This part closes the back of a mixer's motor case and carries everything in it. Positions are across and up from the drive shaft's axis, where a rubber grommet for a 56 mm hole seals round the drive. The cover's rim measures 304 x 430 mm, from 100 above to 330 below, with 12 mm corners, and is held by six 4.2 mm tapping screws at ±142.5 across and 82, -110 and -280 up. The frame takes M8 bolts at (±92, 57) and (±54, -268). A 10 kg motor on a bracket hangs from four M8 bolts centred 204 mm below the axis, 170 mm apart across and 70 mm in height, and must shift 14 mm vertically to tighten its belt. Rain and cement splash reach the back. The earth wires of the mains cord and the motor end on two M5 studs, welded to the plate's inner face at (-114, -150) and (-114, -100), and the plate's fixings carry the earth on to the frame.

Every neighbour fixes to one plane, so a flat plate serves them all, with no bend to upset the hole positions. It is laser cut from 3.04 mm mild steel.

The belt's adjustment is cut into the plate: four vertical slots, 9 mm wide with 14 mm between end centres. The motor's bracket keeps plain holes and slides as a whole, so the shaft stays square to the plate while the belt is tightened.

The motor's overhang gives about 13 Nm, which the bolts' 70 mm height spacing turns into some 180 N, shared by two bolts. The plate has no vents, because its back faces the splashes; cooling air has to pass through the cover.

The cover's screws pass through 4.8 mm clearance holes and bite in the cover itself. The plate is powder coated, with its earthing faces masked.

CAD program (CadQuery, mm):

```python
"""End plate."""

import cadquery as cq

SHEET = 3.04
M8_HOLE = 9
MOTOR_DROP = 204
HAT_BOLTS = (170, 70)
TENSION = 14
CASE_W = 304
CASE_TOP = 100
CASE_LOW = -330
COVER_SCREWS = [(side * (CASE_W / 2 - 9.5), z) for side in (-1, 1) for z in (82, -110, -280)]
SHELF_BOLTS = ((-92, 57), (92, 57))
ANGLE_Z = -268
ANGLE_BOLT = 54
GROMMET_HOLE = 56


plate = (
    cq.Workplane("XY", origin=(0, (CASE_TOP + CASE_LOW) / 2, 0))
    .box(CASE_W, CASE_TOP - CASE_LOW, SHEET, centered=(True, True, False))
    .edges("|Z")
    .fillet(12)
    .faces(">Z")
    .workplane(origin=(0, 0, SHEET))
    .pushPoints([(0, 0)])
    .hole(GROMMET_HOLE)
    .pushPoints([*SHELF_BOLTS, (-ANGLE_BOLT, ANGLE_Z), (ANGLE_BOLT, ANGLE_Z)])
    .hole(M8_HOLE)
    .pushPoints(COVER_SCREWS)
    .hole(4.8)
    .center(0, -MOTOR_DROP)
    .rarray(*HAT_BOLTS, 2, 2)
    .slot2D(TENSION + M8_HOLE, M8_HOLE, 90)  # the motor slides to tighten the belt
    .cutThruAll()
)

result = plate
```
